A robot vacuum drags a damp cloth on a floating plate; design that plate, for 100,000 machines a year. Datum is the floor, midway between two guides at 59.3 either side. The machine's underside is 8 up. Each guide opens there 9.8 across and 7.5 fore and aft, narrowing slightly, and has a roof from 26.2 to 28 with a hole of 5.7. A coil spring 6.7 across, 12.2 long as fitted, pushes down from the roof. A 2.6 x 8 tapping screw with a 9 mm flange, put in from above, keeps each side from falling out. The plate must sink by 1.5 and rise by 3 from its working height. The cloth is 1.5 thick and held by two hook tapes, 12 x 108 x 2. Flooring strips are 2 high. Ahead there is room for 33, and sideways for 88.

The plate is a thin, damp-proof tray with tall posts, so it is moulded in ABS, with a web of 1.3.

It is 128 long, to take the tapes and both posts. The tapes lie in a recess 2 deep between two ridges, so that tapes and ridges back the cloth at one level. Outside the ridges the sole rises at 30 degrees, front and rear. The cloth's edge there is 2.9 above the floor, so a 2 mm strip meets a ramp and lifts the plate.

The rim is 5 up, which gives the 3 of rise before it meets the underside.

Each post is 7 thick up to 14, where a step carries the spring and leaves it 12.2 under the roof. Above, 5.2 passes the roof's hole, so each post is guided at two heights and can't tip far. It ends at 29.5, and the screw's flange lands on the roof after 1.5 of drop. The posts are cored from below, against sink marks.

The model, in build123d:

```python
"""Mop plate. A tray: the tapes lie between two ridges, whose outer flanks are the ramps."""

import math
from build123d import *

THIN = 1.3  # web and walls
RIB = 1.2
DRAFT = 0.6  # degrees
LEAN = math.tan(math.radians(DRAFT))
LEAD = 0.3  # lead-in chamfer
PLAY = 0.2  # between mouldings that go together
BOSS = 5.2
PILOT = 2.1
PILOT_DEEP = 9
SIDES = (1, -1)  # right, left
FLOOR_Z = 8
MOP_LONG = 128
MOP_CORNER = 3
MOP_DROP = 1.5
MOP_RISE = 3
MOP_FLAT, MOP_RAMP, MOP_SLOPE, MOP_BEND, MOP_RIDGE = 41.2, 5.4, 30, 2, 3.2  # sole, and a ramp at front and rear; degrees
TAPE_THICK = 2
CLOTH = 1.5
MOP_Z, MOP_TOP = CLOTH + TAPE_THICK, FLOOR_Z - MOP_RISE
MOP_POST_X, MOP_LAND_D, MOP_LAND_Z, MOP_TOWER_Z = 59.3, 7, 14, 28  # each post is guided at its land and in its tower's roof
CUT = Mode.SUBTRACT
AXIS = [(0, 0)]


def oblong(x0, x1, y0, y1, r=0):
    with BuildSketch() as outline:
        with Locations(((x0 + x1) / 2, (y0 + y1) / 2)):
            RectangleRounded(abs(x1 - x0), abs(y1 - y0), r) if r else Rectangle(abs(x1 - x0), abs(y1 - y0))
    return outline.sketch


def around(x, y, long, wide, r=0):
    return oblong(x - long / 2, x + long / 2, y - wide / 2, y + wide / 2, r)


def pad(outline, z0, z1, mode=Mode.ADD, draft=DRAFT, at=Location()):
    """Extrudes an outline from z0 to z1, narrowing toward z1."""
    solids = []
    for face in outline.faces():
        face = face if face.normal_at().Z > 0 else -face
        solid = Solid.extrude_taper(face, (0, 0, abs(z1 - z0)), draft) if draft else Solid.extrude(face, (0, 0, abs(z1 - z0)))
        solids.append((solid if z1 > z0 else solid.mirror(Plane.XY)).moved(at * Pos(0, 0, z0)))
    add(solids, mode=mode)


def turn(points, spots=AXIS, mode=Mode.ADD, at=Location()):
    """Revolves a profile of (r, z) about an upright axis at each spot; a third number rounds that corner."""
    profile = Face(Wire.make_polygon([(r, 0, z) for r, z, *_ in points]))
    for r, z, radius in (point for point in points if len(point) == 3):
        profile = profile.fillet_2d(radius, [profile.vertices().sort_by_distance((r, 0, z))[0]])
    solid = Solid.revolve(profile, 360, Axis.Z)
    add([solid.moved(at * Pos(x, y)) for x, y in spots], mode=mode)


def post(spots, d, z0, z1, mode=Mode.ADD, lean=LEAN, at=Location()):
    """A drafted boss, or a cored recess, from its root at z0 to diameter d at z1."""
    turn([(0, z0), (d / 2 + lean * abs(z1 - z0), z0), (d / 2, z1), (0, z1)], spots, mode, at)


def pilot(spots, d, z0, z1):
    """A drafted hole for a tapping screw, d across at 3 from its mouth."""
    way = math.copysign(1, z1 - z0)
    r = lambda deep: d / 2 - (deep - 3) * LEAN
    turn([(0, z0), (r(LEAD) + LEAD, z0), (r(LEAD), z0 + way * LEAD), (r(abs(z1 - z0)), z1), (0, z1)], spots, CUT)


def both(spots):
    return [(s * x, y) for s in SIDES for x, y in spots]


MOP_KNEE = Vector(MOP_FLAT / 2, CLOTH)  # y and z, where the cloth's back leaves the sole
MOP_WAY = Vector(math.cos(math.radians(MOP_SLOPE)), math.sin(math.radians(MOP_SLOPE)))
MOP_EDGE = MOP_KNEE + MOP_WAY * MOP_RAMP


def even_section(half):
    """A section across y from the corners of its front half."""
    corners = [tuple(corner)[:2] for corner in half]
    with BuildSketch() as section:
        Polygon(*corners, *[(-y, z) for y, z in corners[::-1]], align=None)
    return section.sketch


spots, top = both([(MOP_POST_X, 0)]), MOP_TOWER_Z + MOP_DROP
ridge, deck = MOP_KNEE.X - MOP_RIDGE, MOP_Z + THIN
hollow = MOP_KNEE + Vector(-THIN * math.tan(math.radians(MOP_SLOPE / 2)), THIN)
with BuildPart() as plate:
    with BuildSketch(Plane.YZ):
        add(even_section([(ridge - 0.2, MOP_Z), (ridge, CLOTH), MOP_KNEE, MOP_EDGE, (MOP_EDGE.X + 0.1, MOP_TOP)]))
    extrude(amount=MOP_LONG, both=True)
    fillet([e for e in plate.edges().filter_by(Axis.X) if abs(abs(e.center().Y) - MOP_KNEE.X) < 0.01], MOP_BEND)
    pad(around(0, 0, MOP_LONG, 2 * MOP_EDGE.X + 1, MOP_CORNER), MOP_TOP, 0, Mode.INTERSECT, 1)
    with BuildPart(mode=CUT):
        with BuildSketch(Plane.YZ):
            add(even_section([(ridge + THIN - 0.2, deck), (ridge + THIN, hollow.Y), hollow, hollow + MOP_WAY * ((MOP_TOP - hollow.Y) / MOP_WAY.Y)]))
        extrude(amount=MOP_LONG, both=True)
        pad(around(0, 0, MOP_LONG - 2 * THIN, 4 * MOP_EDGE.X), MOP_TOP, 0, Mode.INTERSECT, 1)
    for x, _ in both([(MOP_POST_X + e * (MOP_LAND_D + RIB / 2) / 2, 0) for e in SIDES]):  # a rib under each side of each post
        pad(around(x, 0, RIB, 2 * ridge + 1), MOP_Z, CLOTH)
    post(spots, MOP_LAND_D, deck, MOP_LAND_Z)
    turn([(0, MOP_LAND_Z), (BOSS / 2 + 0.15, MOP_LAND_Z), (BOSS / 2, top - LEAD), (BOSS / 2 - LEAD, top), (0, top)], spots)
    post(spots, MOP_LAND_D - 2 * THIN - PLAY, MOP_Z, MOP_LAND_Z - THIN, CUT)  # cored from below
    post(spots, PILOT + 0.5, MOP_LAND_Z - THIN, top - PILOT_DEEP - RIB, CUT)
    pilot(spots, PILOT, top, top - PILOT_DEEP)

result = plate.part
```
